A piston full of magnets must slide in a greased 32 mm steel bore at up to 400 mm/s without its 31.2 mm steel yokes touching the wall. This part is its bearing, one near each end, 6,000 a year; it sits on a 29 mm step that is 4 mm long from the yoke's face to a shoulder of 31.4 mm diameter, takes about 50 N of sideways magnetic pull, and works from -10 to 60 °C.

Acetal filled with PTFE slides well on greased steel, and a small plain ring in this number is quick to mould.

The outside is 31.8 mm, 0.2 mm under the bore. It stands 0.3 mm proud of the yokes all round, so the plastic touches first. The inside is 29.05 mm, a light fit on the step. Length is 3.7 mm, which leaves 0.3 mm of end play, so the ring is never clamped.

Pressure is 50 / (3.7 × 31.8) = 0.42 MPa, low for this material.

A 1.5 mm split lets the ring grow along its circumference and not into the bore. From 20 to 60 °C it lengthens by about 0.4 mm.

The model, in CadQuery:

```python
"""Inner wear ring."""

import cadquery as cq

BORE = 32
FIT = 0.05  # play on the step, added to the ring's inside diameter
RUNNING_PLAY = 0.2  # play in the bore, taken off the ring's outside diameter
INNER_RING_SEAT_D, INNER_RING_SEAT_L = 29, 4
RING_END_PLAY, RING_GAP = 0.3, 1.5  # the wear rings are split

gap = (
    cq.Workplane("XY")
    .center(-BORE / 2, 0)
    .rect(BORE, RING_GAP)
    .extrude(INNER_RING_SEAT_L)
)

ring = (
    cq.Workplane("XY")
    .circle((BORE - RUNNING_PLAY) / 2)
    .circle((INNER_RING_SEAT_D + FIT) / 2)
    .extrude(INNER_RING_SEAT_L - RING_END_PLAY)
    .cut(gap)
)

result = ring
```
